A toy robot's right arm is a hollow shell in two halves. This is the half next to the body, and it carries the shoulder joint. Datum: the point where the shoulder's axis leaves the torso.
- The two torso halves close round the joint. Their bearing is 14.2 mm in diameter and reaches 6.5 mm inward.
- A friction ring, 14 x 1.5 mm, sits in a groove of the bearing, 4.2 mm in.
- Behind the bearing a rib stands in front of the axis and one behind it. Their undersides are level with the axis, and they start 8.95 mm from it. They must stop the arm at 30 degrees back and 115 up.
- Outer half: joins on a plane 10.4 mm outboard, splayed 9 degrees and toed in 6. It has four locating pins of 2.05 mm, 3 mm long.
- Elbow bent; fist about 39 mm below and 41 mm ahead of the shoulder.
- A 90 N sideways pull on the fist must not break it.
- 100,000 a year.

The torso closes round the joint, so the arm can carry a fixed flange and needs no snap fit. I mould the half in ABS, with 1.4 mm walls, and cement it to the outer half all round, which makes the arm a closed tube.

The shoulder peg is 14 mm across and 6.8 mm long. Behind it a flange of 17.4 mm, 2.5 mm thick, holds the arm in. The pull gives 90 x 57 = 5,130 N mm. The peg is hollow, with a bore of about 8.5 mm at its root to keep its walls even, and sees 5,130/232 = 22 MPa. It stands on a thicker wall of 2.8 mm, and two ribs lead the load on into the upper arm.

A lug on the flange reaches out to 11.7 mm and meets the torso's ribs. Between them lie 180 degrees. The swing takes 145, so the lug fills 35.

Four sockets of 2.15 mm take the outer half's pins. Grooves mark the fingers and thumb, and half of a 5 mm hole runs through the fist along the seam.

The part in CadQuery (millimetres):

```python
"""Right arm inner."""

import math
import cadquery as cq

DRAFT = 1
RIB_DRAFT = 0.6
SKIN_DRAFT = 2
SEAM_OVER = 1.2             # half bodies run past their seam by this
FLANK = "YZ"
PEG_D = 14
PEG_BORE_D = 8.4
PEG_LENGTH = 6.8
PEG_FLANGE_D = 17.4
PEG_FLANGE = 2.5
PEG_WALL = 2.8              # the wall that the peg stands on
STOP_R = 11.7               # lug on the flange
ARM_BACK = 30               # swing in degrees, backward from hanging
ARM_UP = 115                # forward and up from hanging
ARM_WALL = 1.4
ARM_SEAM_X = 10.4
ARM_SPLAY = 9
ARM_TOE_IN = 6
SHOULDER_BEVEL = 0.1        # share of the shoulder's inner face
SHOULDER = [(-12.5, -9.8, 10, 5.6, 14, 3, 5), (-10.5, -11.3, 11.5, 7.4, 15, 3, 5), (-4, -12, 12, 8.3, 15, 3, 5), (2.5, -12, 12, 8.6, 15, 3, 5),
            (7.5, -10.4, 10.4, 7.9, 15, 2.8, 5), (10.4, -7.4, 7.4, 6.2, 15, 2.6, 5), (12, -3.4, 3.4, 3.8, 14, 2.4, 5)]
UPPER_ARM = [(-38, -8.2, 8.6, 8.6, 6.6, 4.2, 3.5), (-22, -7.8, 8.4, 8.3, 6.6, 4, 3.5), (-6, -7.2, 8.2, 7.3, 6.6, 3.8, 3.5)]
FOREARM = [(-9.2, 31.6, 44, 7.4, 9.6, 5, 4), (-7.6, 30, 45.2, 9.2, 11.4, 5.4, 4), (2, 26.6, 46.2, 9.9, 13, 5.4, 3.8), (12, 24.6, 47, 10.6, 13.2, 5.4, 3.5),
           (24, 26, 46.8, 10.4, 11.8, 5, 3.2), (36, 31, 44.4, 7.8, 7.6, 4, 3)]
FIST = [(-47, 33.4, 49.6, 8.1, 8.1, 2.4, 2.4), (-45.4, 31.8, 51.2, 9.7, 9.7, 2.4, 2.4), (-43, 31.4, 51.6, 10.1, 10.1, 2.4, 2.4),
        (-34, 31.4, 51.6, 10.1, 10.1, 2.4, 2.4), (-31.6, 31.8, 51.2, 9.7, 9.7, 2.4, 2.4), (-30, 33.4, 49.6, 8.1, 8.1, 2.4, 2.4)]
FIST_CENTRE, FIST_HOLE = 41.5, 5
THUMB_CREASE = 36.4
FINGER_GAPS = [(36, 10.25), (66, 9.95)]     # angle from the seam, radius of the groove's root
ARM_PINS = [(-6.6, 0.5), (-19, 0.5), (-39, 4), (-37, 26)]
ARM_PIN_DEPTHS = (8, 5, 10.5, 9)
ARM_RIBS = (-6.4, 7.4)              # they carry the upper arm's walls on through the shoulder


def tan(degrees):
    return math.tan(math.radians(degrees))


def polar(radius, degrees):
    return radius * math.cos(math.radians(degrees)), radius * math.sin(math.radians(degrees))


def even(rows, count):
    """Rows at even steps on curves that pass through the given ones without overshoot."""
    steps = [math.hypot(b[0] - a[0], max(abs(v - u) for u, v in zip(a[1:5], b[1:5]))) for a, b in zip(rows, rows[1:])]
    rates = [[(v - u) / h for u, v in zip(a, b)] for a, b, h in zip(rows, rows[1:], steps)]
    slopes = [rates[0], *([2 * p * q / (p + q) if p * q > 0 else 0 for p, q in zip(a, b)] for a, b in zip(rates, rates[1:])), rates[-1]]
    out = []
    for i in range(count):
        s, k = i * sum(steps) / (count - 1), 0
        while k < len(steps) - 1 and s > steps[k]:
            s, k = s - steps[k], k + 1
        t, h = s / steps[k], steps[k]
        out.append([(1 + 2 * t) * (1 - t) ** 2 * a + t * (1 - t) ** 2 * h * p + t * t * (3 - 2 * t) * b + t * t * (t - 1) * h * q
                    for a, b, p, q in zip(rows[k], rows[k + 1], slopes[k], slopes[k + 1])])
    return out


def inset_rows(rows, wall):
    """The rows of the room that lies one wall inside."""
    out = []
    for k, row in enumerate(rows):
        a, b = rows[max(k - 1, 0)], rows[min(k + 1, len(rows) - 1)]
        step = [wall * min(math.hypot(1, (b[i] - a[i]) / (b[0] - a[0])), 1.7) for i in range(1, 5)]
        out.append([row[0], row[1] + step[0], row[2] - step[1], row[3] - step[2], row[4] - step[3], *row[5:]])
    low, high = rows[0][0] + wall, rows[-1][0] - wall

    def at(x):
        k = max(0, min(sum(r[0] <= x for r in out), len(out) - 1) - 1)
        t = (x - out[k][0]) / (out[k + 1][0] - out[k][0])
        return [u + t * (v - u) for u, v in zip(out[k], out[k + 1])]
    return [at(low), *(r for r in out if low + 0.8 < r[0] < high - 0.8), at(high)]


def half_body(rows, at, count):
    """The inner half of a smooth body, from SEAM_OVER behind the parting plane of at.
    A row is (along, from, to, height of side 0, of side 1, fullness of side 0, of side 1): 2 is an ellipse, 5 nearly square.
    Side 1 is the inner half."""
    rows = even(rows, count)
    middle, reach = (rows[0][0] + rows[-1][0]) / 2, (rows[-1][0] - rows[0][0]) / 2
    wires = []
    for row in rows:
        x, y, half, high, n = row[0], (row[1] + row[2]) / 2, (row[2] - row[1]) / 2, row[4], row[6]
        points = []
        for k in range(-1, 16):
            c, s = polar(1, 180 * k / 14)
            r = (abs(c) ** n + max(s, 0) ** n) ** (-1 / n)
            z = r * s * (high if s > 0 else max(high, 7))
            lean = tan(SKIN_DRAFT) * z
            points.append(at.toWorldCoords((x - lean * (x - middle) / reach, y + (half - lean) * r * c, -z)))
        curve = cq.Edge.makeSpline(points, parameters=[float(k) for k in range(17)])
        wires.append(cq.Wire.assembleEdges([curve, cq.Edge.makeLine(points[-1], points[0])]))
    return cq.Workplane(obj=cq.Solid.makeLoft(wires)).cut(beyond(at, SEAM_OVER))


def peg(plane, at, diameter, start, end, taper=DRAFT):
    """A round boss or hole on plane: diameter at start, narrowing by taper toward end."""
    length = abs(end - start)
    return cq.Solid.makeCone(diameter / 2, diameter / 2 - length * tan(taper), length,
                             plane.toWorldCoords((*at, start)), plane.zDir * (1 if end > start else -1))


def beyond(plane, level):
    """All that lies past level along the plane's normal."""
    return cq.Workplane(plane).workplane(offset=level).rect(600, 600).extrude(300)


ARM = cq.Plane(
    cq.Location((ARM_SEAM_X, 0, 0))
    * cq.Location((0, 0, 0), (0, 1, 0), -ARM_SPLAY)
    * cq.Location((0, 0, 0), (0, 0, 1), -ARM_TOE_IN)
    * cq.Location(cq.Plane((0, 0, 0), (0, 0, 1), (1, 0, 0)))
)     # up, forward, outward
ALONG_FOREARM = cq.Plane(ARM.origin, ARM.yDir, ARM.zDir)
PEG_BORE = cq.Plane((-PEG_LENGTH / 3, 0, 0), ARM.xDir, ARM.zDir * -1)


def arm_form(inset=0):
    """Inner half of the shoulder, upper arm, forearm and fist."""
    def limb(rows, at, count):
        return half_body(inset_rows(rows, inset) if inset else rows, at, count)

    form = limb(SHOULDER, ARM, 14).intersect(beyond(FLANK, inset))
    if not inset:
        face = form.faces("<X").val()
        centre = face.Center()
        wires = [face.outerWire().translate(centre * -1).scale(1 - SHOULDER_BEVEL + x / SHOULDER[-1][0]).translate(centre + cq.Vector(x, 0, 0))
                 for x in (0, 16)]
        form = form.intersect(cq.Workplane(obj=cq.Solid.makeLoft(wires, True)))
    return (
        form
        .union(limb(UPPER_ARM, ARM, 5))
        .union(limb(FOREARM, ALONG_FOREARM, 22))
        .union(limb(FIST, ARM, 13))
    )


def finger_gaps():
    gaps = []
    across = cq.Plane(ARM.toWorldCoords((0, FIST_CENTRE, 0)), ARM.yDir, ARM.xDir)
    start, end = FIST[0][0] - 1, FIST[-1][0] + 1
    for angle, root in FINGER_GAPS:
        u, v = polar(root, angle)
        corners = [(u, -v)]
        for turn in (58, -58):
            du, dv = polar(2.2, angle + turn)
            corners.append((u + du, -v - dv))
        gaps.append(cq.Workplane(across).workplane(offset=start).polyline(corners).close().extrude(end - start))
    return gaps


def thumb_creases():
    """A groove across each end of the fist's inner half."""
    return [
        cq.Workplane(ARM)
        .polyline([(end + s * du, THUMB_CREASE + dv) for du, dv in ((-0.4, 0), (0.2, -0.7), (0.2, 0.7))])
        .close()
        .extrude(-12)
        for end, s in ((FIST[0][0], -1), (FIST[-1][0], 1))
    ]


def fist_hole():
    return cq.Solid.makeCylinder(FIST_HOLE / 2, 24, ARM.toWorldCoords((FIST[0][0] - 3, FIST_CENTRE, 0)), ARM.xDir)


def shoulder_peg():
    """Peg with a flange that the torso closes round. The lug on the flange swings through the lower half of a turn, from the rear rib to the front one."""
    end = PEG_LENGTH + PEG_FLANGE
    pin = (
        cq.Workplane("XY")
        .polyline([(0.5, 0), (0.5, PEG_D / 2), (-PEG_LENGTH, PEG_D / 2), (-PEG_LENGTH, PEG_FLANGE_D / 2), (-end, PEG_FLANGE_D / 2), (-end, 0)])
        .close()
        .revolve(360, (0, 0, 0), (1, 0, 0))
    )
    lug = (
        cq.Workplane("XY")
        .polyline([(-PEG_LENGTH, PEG_D / 2), (-PEG_LENGTH, STOP_R), (-end, STOP_R), (-end, PEG_D / 2)])
        .close()
        .revolve(180 - ARM_UP - ARM_BACK, (0, 0, 0), (1, 0, 0))
        .rotate((0, 0, 0), (1, 0, 0), ARM_UP - 180)
    )
    return pin.union(lug)


def arm_rib(across):
    """A rib from behind the seam to the inner wall, thicker toward the wall."""
    length = 18
    grow = 2 * length * tan(0.5)
    return (
        cq.Workplane(ARM)
        .workplane(offset=2)
        .center(-0.3, across)
        .rect(25, 0.9)
        .workplane(offset=-length)
        .rect(25 + grow, 0.9 + grow)
        .loft(ruled=True)
    )


def arm_half():
    """The halves are located by pins and cemented all round their seam, which closes the arm into a tube."""
    room = arm_form(ARM_WALL).cut(cq.Workplane(FLANK).rect(30, 30).extrude(PEG_WALL))
    for across in ARM_RIBS:
        room = room.cut(arm_rib(across))
    for at in ARM_PINS:
        room = room.cut(peg(ARM, at, 4, 2, -16, -RIB_DRAFT))

    shell = arm_form().cut(room).cut(beyond(ARM, 0))
    for gap in finger_gaps():
        shell = shell.cut(gap)
    shell = shell.cut(fist_hole())
    for crease in thumb_creases():
        shell = shell.cut(crease)
    shell = shell.union(shoulder_peg())
    shell = shell.cut(peg(PEG_BORE, (0, 0), PEG_BORE_D + 0.3, -7, PEG_LENGTH + PEG_FLANGE))
    for at, depth in zip(ARM_PINS, ARM_PIN_DEPTHS):
        shell = shell.cut(peg(ARM, at, 2.15, 0.5, -depth, 0.5))
    return shell


result = arm_half().mirror("YZ")
```
